The tapering tail of an underwater vehicle needs lift close to its steering gear: at least 15 N from each of two floats, one in the upper half shell and one in the lower. With x measured forward from the gimbal's centre, the shell's inside radius is 135.4 mm at x = 90, 168.8 at 200 and 196.8 at 310, along an arc of 2,494 mm radius; the moving gear sweeps a cone of 108 mm radius at x = 90 and 170 mm at x = 310. A hoop ends at x = 85, a plate begins at x = 330, and a fixed arm 25 mm high runs along each side at mid-height. The space floods, at depths to 200 m, and 24 floats are needed a year.

Only a thin curved space is left between skin and moving gear, so the float is a half-round lining, 220 mm long and 20 to 23 mm thick. Rigid closed-cell foam of 150 kg/m³ bears 200 m. About 2.2 L of it lifts 2.2 × 0.875 × 9.81 = 19 N.

The hollow is a plain cone from 114 to 177 mm radius, at least 6 mm outside the swept one. The back follows the shell in four cones. Each is up to 58 mm long on the slant, and misses the arc by at most 58² / (8 × 2494) = 0.17 mm. The whole back also stands 0.1 mm off the shell, so glue fills 0.1 to 0.27 mm.

Both long edges stop 13 mm from mid-height, just clear of the fixed arms. Beside them the back is cut upright up to 40 mm, which gives each edge a straight land.

It is milled from a billet, the hollow first, roughed in terraces and finished with a ball cutter. The same piece fits the upper and the lower shell.

The model, in build123d:

```python
"""Tail liner."""

import math
from build123d import *

ARC = "arc"
UP = (0, 0, 1)
HULL_R = 266.5
WALL = 6
TAIL_X = 870
TAIL_ARC = 2500
LINER, LINER_BORE_R, LINER_EDGE, LINER_LAND = (90, 310), (114, 177), 13, 40


def tail_r(x, inset=0):
    return HULL_R - TAIL_ARC + math.sqrt((TAIL_ARC - inset) ** 2 - (TAIL_X - x) ** 2)


def middle(span):
    return (span[0] + span[1]) / 2


def length(span):
    return span[1] - span[0]


def chamfered(points):
    """The list of points with each chamfered corner replaced by its two ends."""
    flat = [Vector(p[1:] if p[0] == ARC else p[:2]) for p in points]
    out = []
    for k, p in enumerate(points):
        if p[0] == ARC or len(p) == 2:
            out.append(p)
        else:
            ends = [flat[k] + (flat[n % len(flat)] - flat[k]).normalized() * p[2] for n in (k - 1, k + 1)]
            out += [(v.X, v.Y) for v in ends]
    return out


def profile(points, plane=Plane.XY):
    """A closed sketch of lines and arcs."""
    points = chamfered(points)
    with BuildSketch(plane) as sketch:
        with BuildLine():
            for k, p in enumerate(points):
                following = points[(k + 1) % len(points)]
                if p[0] == ARC:
                    ThreePointArc(points[k - 1], p[1:], following)
                elif following[0] != ARC:
                    Line(p, following)
        make_face()
    return sketch.sketch


def liner_back():
    """The back of a liner follows the shell in four cones; the glue fills the rest."""
    return [(x, tail_r(x, WALL + 0.1)) for x in range(LINER[0], LINER[1] + 1, length(LINER) // 4)]


def liner_land(x):
    """Half the liner's width at a station, across the upright lands along its edges."""
    return math.sqrt(tail_r(x, WALL + 0.1) ** 2 - LINER_LAND**2)


a, m, b = LINER[0], middle(LINER), LINER[1]
with BuildPart() as liner:
    revolve(profile([*zip(LINER, LINER_BORE_R), *liner_back()[::-1]]), Axis.X, 180)
    plan = [(a, -liner_land(a)), (ARC, m, -liner_land(m)), (b, -liner_land(b)), (b, liner_land(b)), (ARC, m, liner_land(m)), (a, liner_land(a))]
    extrude(profile(plan, Plane.XY.offset(LINER_EDGE)), HULL_R, UP, mode=Mode.INTERSECT)

result = liner.part
```
